A robot arm stands on the thin deck of a tracked hull. This part, under the deck, must carry the arm's moment to the hull's walls.

Datum: the arm's axis at the deck's underside; x ahead, y to the left.

- The arm's foot has a 100 mm bore, four M8 screws on a 150 mm circle at 45°, and two 6 mm dowels at (0, ±75).
- Ledges on both walls are 15 mm below the datum, 180 mm long, centred on x = 0, and start at y = ±175. Their M6 threads lie at x = −80, 0 and 80, y = ±184. Rails above them start at y = ±195.
- The deck has a seam at x = −64 that swings back round the arm on a 90 mm radius. Its foam gasket is 14 mm wide and must be squeezed from 3 to 2 mm.
- M4 screws of a valve block come at (34, −126) and (54, −148), those of a button box at (−7, 165) and (49, 165).
- The battery lifts out behind x = −104.
- The arm's moment reaches 204 N m.
- 50 a year.

The room between ledges and deck allows a 15 mm plate, and I use all of it. With the arm reaching sideways, half of 204 N m bends the plate on each side of the foot. At least 80 mm of width remains beside the bore, so the stress is 102,000 / 3,000 = 34 MPa. 6061-T6 carries that easily.

The plate is laser cut, 180 × 389 mm, which leaves 0.5 mm to each rail. Six countersunk M6 screws hold it to the ledges and lie under the flat deck.

Towards the battery a round tongue reaches 102 mm from the axis. It backs the curved seam and stays 2 mm clear of the battery's way. A milled groove, 16 mm wide and 2 mm deep, follows the seam and sets the gasket's squeeze while the deck lies on solid metal.

The 100 mm opening matches the foot's bore and saves 0.3 kg. The dowel holes are reamed, and the M8 and M4 threads go right through.

CAD program (build123d, mm):

```python
"""Arm bridge, drawn in the hull's frame: the arm's axis is at x = 164, y = 0, and the deck's underside at z = 322."""

from types import SimpleNamespace as Sizes
from build123d import *

PITCH = {2.5: 0.45, 3: 0.5, 4: 0.7, 5: 0.8, 6: 1, 8: 1.25, 10: 1, 16: 1.5}  # M10 and M16 are fine
CLEAR = {2.5: 2.9, 3: 3.4, 4: 4.5, 5: 5.5, 6: 6.6, 8: 9}
SUNK_HEAD = 2.24  # ISO 10642: head diameter per mm of thread
HULL_Y = 220
DECK_Z = 326
SIDE_T = 5
DECK_T = 4
INSIDE_Y = HULL_Y - SIDE_T
RIM_Z = DECK_Z - DECK_T
RAIL_W = 20
LEDGE_W = 40
BRIDGE_L = 180
BRIDGE_T = 15
GASKET_GAP = 2
SEAM_W = 16
RAIL_TOP = RIM_Z - GASKET_GAP
HATCH_FRONT = 100
DECK_TONGUE = 90
UNITS = {"Servo drive": (130, 80, 36), "Branch fuse holder": (50, 40, 28), "Converter 12 V": (80, 70, 24), "Contactor": (40, 36, 52),
         "Fuse holder": (50, 30, 28), "Distribution block": (56, 44, 30), "Shunt regulator": (94, 41, 35), "Braking resistor": (165, 60, 30), "Flipper encoder head": (30, 20, 21),
         "Arm controller": (150, 200, 60), "Computer": (130, 100, 55), "Radio router": (90, 70, 28), "Button box": (44, 34, 56)}
BUTTON_BOX = ("Button box", 185, 165, 0)
VALVES_Y = (-152, -100)
MANIFOLD_X = 208
MANIFOLD = (32, 84, 40)
ARM_X = 164
BASE_DOWEL = (6, 24)
BASE_PCD = 150
BASE_BORE = 100
DOWN = (Align.CENTER, Align.CENTER, Align.MAX)


def circle_of(pcd, count, z=0, start=0):
    return [Rot(0, 0, start + 360 * k / count) * Pos(pcd / 2, 0, z) for k in range(count)]


def on(frame, places):
    return [frame * p for p in places]


HOLE_TABLE = []  # each hole as it is drawn, for the drilling lists


def plunge(places, d, depth, above=0):
    with Locations(*[p * Pos(0, 0, above) for p in places]):
        Cylinder(d / 2, depth + above, align=DOWN, mode=Mode.SUBTRACT)


def bore(places, d, depth, above=0, **more):
    plunge(places, d, depth, above)
    HOLE_TABLE.extend(Sizes(**{"place": p * Pos(0, 0, above), "d": d, "depth": depth + above, "tap": 0, "sink": 0, "flat": False, **more}) for p in places)


def tapped(places, m, depth, through=False, under=3):
    """Threads; a blind one has so many pitches of tap drill under it."""
    plunge(places, m, depth)
    bore(places, round(m - PITCH[m] + 0.01, 1), depth + (0 if through else under * PITCH[m]), tap=m, thread=depth)


def countersunk(places, m, depth, above=0):
    mouth = SUNK_HEAD * m + 2 * above
    bore(places, CLEAR[m], depth, above, sink=mouth)
    with Locations(*[p * Pos(0, 0, above) for p in places]):
        Cone(m / 2, mouth / 2, (mouth - m) / 2, align=DOWN, mode=Mode.SUBTRACT)


BASE_DOWELS = circle_of(BASE_PCD, 2, 0, 90)
SIDES = {-1: "right", 1: "left"}


def feet(name, x, y, turn, z):
    reach = UNITS[name][0] / 2 + 6
    return on(Pos(x, y, z) * Rot(0, 0, turn), [Pos(-reach, 0, 0), Pos(reach, 0, 0)])


RAIL_Y = INSIDE_Y - RAIL_W / 2
BRIDGE_SCREWS = [Pos(ARM_X + dx, s * (INSIDE_Y - LEDGE_W + 9), RIM_Z) for dx in (-80, 0, 80) for s in SIDES]
BASE_SCREWS = on(Pos(ARM_X, 0, DECK_Z), circle_of(BASE_PCD, 4, 0, 45))
MANIFOLD_AT = Pos(MANIFOLD_X, sum(VALVES_Y) / 2, DECK_Z)
MANIFOLD_SCREWS = [Pos(-10, 0, MANIFOLD[2]), Pos(10, -22, MANIFOLD[2])]


def front_seam(width):
    """A band along the seam between hatch and front deck."""
    with BuildSketch(mode=Mode.PRIVATE) as deck:
        with Locations((HATCH_FRONT, 0)):
            Rectangle(2 * BRIDGE_L, 4 * HULL_Y, align=(Align.MIN, Align.CENTER))
        with Locations((ARM_X, 0)):
            Circle(DECK_TONGUE)
    band = offset(deck.sketch, width / 2, mode=Mode.PRIVATE) - offset(deck.sketch, -width / 2, mode=Mode.PRIVATE)
    return band & Rectangle(2 * ARM_X, 2 * RAIL_Y, mode=Mode.PRIVATE)


def level(places, z):
    return [Pos(p.position.X, p.position.Y, z) for p in places]


groove = Pos(0, 0, RAIL_TOP) * front_seam(SEAM_W)
with BuildPart() as bridge:  # carries the arm's moment into both walls
    with BuildSketch(Plane.XY.offset(RIM_Z - BRIDGE_T)):
        with Locations((ARM_X, 0)):
            Circle(DECK_TONGUE + SEAM_W / 2 + 4)
            Rectangle(BRIDGE_L, BRIDGE_L, align=(Align.MIN, Align.CENTER), mode=Mode.SUBTRACT)
            RectangleRounded(BRIDGE_L, 2 * (INSIDE_Y - RAIL_W) - 1, 4)
            Circle(BASE_BORE / 2, mode=Mode.SUBTRACT)
    extrude(amount=BRIDGE_T)
    extrude(groove, amount=GASKET_GAP, dir=(0, 0, 1), mode=Mode.SUBTRACT)
    countersunk(BRIDGE_SCREWS, 6, BRIDGE_T)
    bore(on(Pos(ARM_X, 0, RIM_Z), BASE_DOWELS), BASE_DOWEL[0], BRIDGE_T, ream=True)
    tapped(level(BASE_SCREWS, RIM_Z), 8, BRIDGE_T, through=True)
    tapped(level(on(MANIFOLD_AT, MANIFOLD_SCREWS) + feet(*BUTTON_BOX, 0), RIM_Z), 4, BRIDGE_T, through=True)

result = bridge.part
```
